- A 1.2 m safety cabinet rests on two of these, one at each side of its stand.
- Datum: the middle of the rail's length.
- Above: M8 threaded holes in the cabinet's underside, 300 mm either side of the datum. Their spacing can be 2 mm out, both along the rail and across to the other one. The fitter puts the bolts in from below with a socket.
- Below: two upright posts, 40 mm square, with axes 255 mm either side of the datum.
- Load: 2,550 N per rail including the proof factor, possibly all at the middle.
- The ends show, and are closed with bought push-in caps, 14 mm deep.
- Length limit: 850 mm.
- Wiped daily with disinfectant.
- 1,200 needed a year.

If the whole load stands at mid-length, the rail sees 2,550 N x 510 mm / 4 = 325 Nm. A 40 x 40 x 2 mm tube has a section modulus of about 3,540 mm³, so the stress is 92 MPa. S235 is enough, and the width matches the posts.

The cabinet's bolts go through 12 mm holes in the top wall. Each bolt can float 2 mm in any direction. With both spacings 2 mm out it sits only 1.4 mm off centre. Under each, the lower wall is opened to 22 mm, which admits the bolt's head and a socket. The head then bears on the top wall, and tightening it cannot squeeze the tube. These openings clear the posts' outer faces by 14 mm.

At 700 mm the rail runs 50 mm past each bolt, which leaves room for the caps. It is sawn square, drilled in a jig, welded to its posts and powder coated.

The part in OpenSCAD (millimetres):

```openscad
// Top rail.

$fn = 96;

TUBE = 40;
WALL = 2;  // side frames
CORNER = 3;  // outside radius
TOP_RAIL_L = 700;
CABINET_PITCH = 600;
CABINET_HOLE = 12;  // the cabinet's M8 flange bolts float 2 each way
ACCESS_HOLE = 22;  // lets their heads and a socket in, to bear on the top wall

eps = 0.01;

module rounded_rect(width, height, r) {
    offset(r = r)
        square([width - 2 * r, height - 2 * r], center = true);
}

module tube(width, height, wall, length) {
    rotate([90, 0, 0])
        linear_extrude(height = length, center = true)
            difference() {
                rounded_rect(width, height, CORNER);
                rounded_rect(width - 2 * wall, height - 2 * wall, CORNER - wall);
            }
}

hole_places = [[0, -CABINET_PITCH / 2], [0, CABINET_PITCH / 2]];

module cabinet_holes() {
    for (p = hole_places)
        translate(p)
            cylinder(h = 2 * TUBE, d = CABINET_HOLE, center = true);
}

module access_holes() {
    for (p = hole_places)
        translate([p[0], p[1], -TUBE / 2 - eps])
            cylinder(h = WALL + 2 * eps, d = ACCESS_HOLE);
}

module rail() {
    difference() {
        tube(TUBE, TUBE, WALL, TOP_RAIL_L);
        cabinet_holes();
        access_holes();
    }
}

rail();
```
